10,000 a year of a tube that shades the beam below a 1.6 W, 450 nm laser module.

Datum: the underside of the module's heat sink, on the beam's axis. The sink has an M10 x 1.5 thread there, 11 deep. The module sits above it; its end is 12 above the datum, and the beam leaves through a 6 mm opening and narrows to its focus below. Nothing may touch the module.

The head's cover is fitted first. It has a 17.5 mm hole round the axis, some 5 to 15 below the datum, and the tube goes in through it by hand and comes out again when the lens is cleaned. The tube should shade the beam down to at least 30 below the datum and end above 40, so that work can pass. Stray light inside it must not be thrown back. It carries no load, but smoke and dust reach it.

A round piece with a thread, a shoulder and a bore is a turning job. It is made from 6061-T6 bar and anodised black, which swallows stray light.

The outside is 15, so it passes the cover's 17.5 hole with 1.25 all round and still gives the fingers something to turn. It ends 36 below the sink.

The M10 end is 11 long, so its top stays 1 below the module. A relief 1.5 long and 8 in diameter lets the shoulder close fully on the sink, which sets the tube straight. With the 6 mm bore, the relief has the thinnest wall, 1 mm. That is enough for a piece that is only screwed in by hand.

The bore matches the module's opening. From the lower end it is opened to 9 for 20 mm, which leaves a 3 mm wall at the mouth. Both ends have 0.5 chamfers outside.

The part in build123d (millimetres):

```python
"""Laser barrel. z runs up along the beam's axis; the datum, the sink's underside, lies at z = -24."""

import math
from collections import namedtuple
from functools import cache
from build123d import *

SINK_Z = -24
BARREL_D = 15
BARREL_END = -60
PITCH = {2: 0.4, 2.5: 0.45, 3: 0.5, 4: 0.7, 10: 1.5, 12: 1.5}
Z = Vector(0, 0, 1)
Holes = namedtuple("Holes", "d depth along at tap blind sink ream", defaults=(False, False, 0, False))


def tan(degrees):
    return math.tan(math.radians(degrees))


def drilled_depth(holes):
    """A blind thread is drilled three pitches deeper."""
    return holes.depth + 3 * PITCH[holes.d] * (holes.tap and holes.blind) if holes.tap else holes.depth


def drill(all_holes):
    """Cuts patterns of holes from the part that is being built."""
    for holes in all_holes:
        r = holes.d / 2
        core = r - PITCH[holes.d] / 2 if holes.tap else r
        deep = drilled_depth(holes)
        lip = holes.sink / 2 + 0.3
        rows = [(0, -0.3), *([(lip, -0.3), (r, lip - 0.3 - r)] if holes.sink else [(r, -0.3)]), (r, holes.depth)]
        rows += [(core, holes.depth), (core, deep)] if deep > holes.depth else []
        rows += [(0, deep + core * tan(31) * holes.blind)]
        tool = Solid.revolve(Face(Wire.make_polygon([(a, 0, b) for a, b in rows])), 360, Axis.Z)
        add([Plane(at, z_dir=holes.along).location * tool for at in holes.at], mode=Mode.SUBTRACT)


def outline(points, mirrored=False, r=0):
    """A sketch through points; mirrored: they are its right half."""
    points = [*points, *((-a, b) for a, b in reversed(points))] if mirrored else list(points)
    area = sum(a[0] * b[1] - a[1] * b[0] for a, b in zip(points, points[1:] + points[:1]))
    with BuildSketch() as sketch:
        Polygon(*(points if area > 0 else points[::-1]), align=None)
        if r:
            fillet(sketch.vertices(), r)
    return sketch.sketch


def turned(rows, mode=Mode.ADD):
    """Revolves rows of (radius, z) about z."""
    revolve(Plane.XZ * outline(rows), Axis.Z, mode=mode)


BARREL_THREAD = (10, 11)
BARREL_RELIEF = (8, 1.5)
BEAM_D = 6
BARREL_MOUTH = [Holes(9, 20, Z, [(0, 0, BARREL_END)], blind=True)]


@cache
def make_laser_barrel():
    r, s, top = BARREL_D / 2, BARREL_THREAD[0] / 2, SINK_Z + BARREL_THREAD[1]
    neck, run = BARREL_RELIEF[0] / 2, SINK_Z + BARREL_RELIEF[1]
    with BuildPart() as barrel:
        turned([(BEAM_D / 2, BARREL_END), (r - 0.5, BARREL_END), (r, BARREL_END + 0.5), (r, SINK_Z), (neck, SINK_Z), (neck, run), (s, run), (s, top - 0.5), (s - 0.5, top), (BEAM_D / 2, top)])
        drill(BARREL_MOUTH)
    return barrel.part


result = make_laser_barrel()
```
